This closes a floor robot's left wheel gearbox, a swinging arm, and carries its motor; 50,000 a year. Datum: axle and motor face; x negative towards the motor, z towards the wheel, in mm. The case's rim is at z 4.5, rounded to 17 radius at the axle and reaching x −68; screws sit at (−15, 19.5), (−30, −19.5), (19.5, 0) and (−70.5, 4). The axle's 8 × 4 bush lies from z −1.1 to 2.9. Fixed 2 mm pins at x −17.7 and −35.4 end at z −0.2 and −2.2; their gears start at z 7 and 2.5. The motor, at x −53.1, has a 6.4 pilot and M2.5 holes 17 apart. When the wheel drops, the arm must land on a post at z −3.5 to −1.1, 3.5 below the second pin, with up to 20 N, and press a switch at z −8. Hair and grit must stay out.

One piece has to keep bush, pins and motor on their centres and also act as a stop. Moulded PA6-GF30 is stiff enough for that with a 2 mm floor and 1.8 mm walls.

The bush is pressed into a boss that is closed behind it, so hair has no way in along the axle. Both pins end in blind bores of 2.05 mm: they are pressed into the case, and the cover only steadies them. The bores' bosses rise to 0.2 mm from each gear and so set its end play.

The second pin's boss runs on outwards as a 7 mm round tab, 10.5 long. It lands on the post close to its root, which keeps bending low, and its far end presses the switch. The tab is cored to 3.6 mm so that it does not sink. Everything draws along z, without slides.

The model, in CadQuery:

```python
"""Left gear cover. It carries the motor. The long tab is the down stop and trips the switch."""

from math import atan2, cos, degrees, radians, sin
import cadquery as cq

WALL = 2.0
DRAFT = 0.6
SMALL_HOLE = 2.5
PRESS = 0.05
SIDES = (1, -1)
MODULE = 0.6
PINION_TEETH = 12
GEAR_TEETH = 47
STAGE = MODULE * (PINION_TEETH + GEAR_TEETH) / 2
ARM_SPLIT = 4.5
ARM_EARS = [(-15, 19.5), (-30, -19.5), (19.5, 0), (-70.5, 4)]
GEAR_STEP = 4.5
FIRST_GEAR_Z = 2.5
AXLE_D = 5
AXLE_FROM = -1.3
BUSH = (5, 8, 4)
BUSH_BOSS_D = 12
TAB_D = 7
TAB_LENGTH = 10.5
GEAR_PIN_Z = (-0.2, -2.2)
WHEEL_MOTOR = dict(d=24.4, length=31, pilot=6.4, shaft=2.0, out=7.5, holes=17, tail=7)  # size 370


def polar(r, angle, centre=(0, 0)):
    return centre[0] + r * cos(radians(angle)), centre[1] + r * sin(radians(angle))


def disc(at, d, start, end, draft=DRAFT):
    """A round prism from start, where it has its size, to end; it narrows by the draft on the way."""
    return cq.Workplane("XY", origin=(*at, start)).circle(d / 2).extrude(end - start, taper=draft)


def holes(points, d, start, end):
    return cq.Workplane("XY", origin=(0, 0, start)).pushPoints(points).circle(d / 2).extrude(end - start)


def seat(at, d, mouth, floor):
    """A bore along z with a lead-in at its mouth."""
    lead = 0.3 if floor > mouth else -0.3
    return (
        cq.Workplane("XZ", origin=(*at, 0))
        .polyline([(0, mouth), (d / 2 + abs(lead), mouth), (d / 2, mouth + lead), (d / 2, floor), (0, floor)])
        .close()
        .revolve(360, (0, 0, 0), (0, 1, 0))
    )


def arm_outline(z, grow=0):
    r, corner, end = 17 + grow, 12 + grow, -3 * STAGE - 15 - grow
    return (
        cq.Workplane("XY", origin=(0, 0, z))
        .moveTo(0, -r)
        .threePointArc((r, 0), (0, r))
        .lineTo(end + corner, r)
        .tangentArcPoint((-corner, -corner))
        .lineTo(end, corner - r)
        .tangentArcPoint((corner, -corner))
        .close()
    )


def arm_ear(p, width=5.2):
    x, y = p
    angle = degrees(atan2(-y, min(max(x, -3 * STAGE), 0) - x))
    return (
        cq.Workplane("XY", origin=(*polar(1.25, angle, p), ARM_SPLIT))
        .slot2D(2.5 + width, width, angle)
        .extrude(-WALL, taper=DRAFT)
    )


pins, motor = [(-STAGE, 0), (-2 * STAGE, 0)], -3 * STAGE

cover = arm_outline(ARM_SPLIT).extrude(-ARM_SPLIT, taper=DRAFT)
for p in ARM_EARS:
    cover = cover.union(arm_ear(p))
cover = (
    cover.union(disc((0, 0), BUSH_BOSS_D, 0, -3, 0))
    .union(disc(pins[1], TAB_D, 0, -TAB_LENGTH))
    .union(disc(pins[0], 4.6, 0, -1.2, 2))
    .cut(arm_outline(ARM_SPLIT, grow=-1.8).extrude(WALL - ARM_SPLIT, taper=DRAFT))
    .union(disc((0, 0), BUSH_BOSS_D - 1, WALL, AXLE_FROM + BUSH[2] + 0.2, 2))
)
for at, top, start in zip(pins, (FIRST_GEAR_Z + GEAR_STEP, FIRST_GEAR_Z), GEAR_PIN_Z):
    cover = cover.union(disc(at, 4.6, top - 0.2, WALL, -1)).cut(seat(at, 2.05, top - 0.2, start - 0.1))
cover = (
    cover.cut(disc(pins[1], 3.6, -TAB_LENGTH, GEAR_PIN_Z[1] - 1.3))
    .cut(seat((0, 0), BUSH[1] - PRESS, AXLE_FROM + BUSH[2] + 0.2, AXLE_FROM + 0.2))
    .cut(holes([(0, 0)], AXLE_D + 0.6, AXLE_FROM - 0.2, ARM_SPLIT))
    .cut(seat((motor, 0), WHEEL_MOTOR["pilot"] + 0.1, 0, WALL))
    .cut(holes([(motor, side * WHEEL_MOTOR["holes"] / 2) for side in SIDES], 2.7, 0, WALL))
    .cut(holes(ARM_EARS, SMALL_HOLE, WALL, ARM_SPLIT))
)

result = cover
```
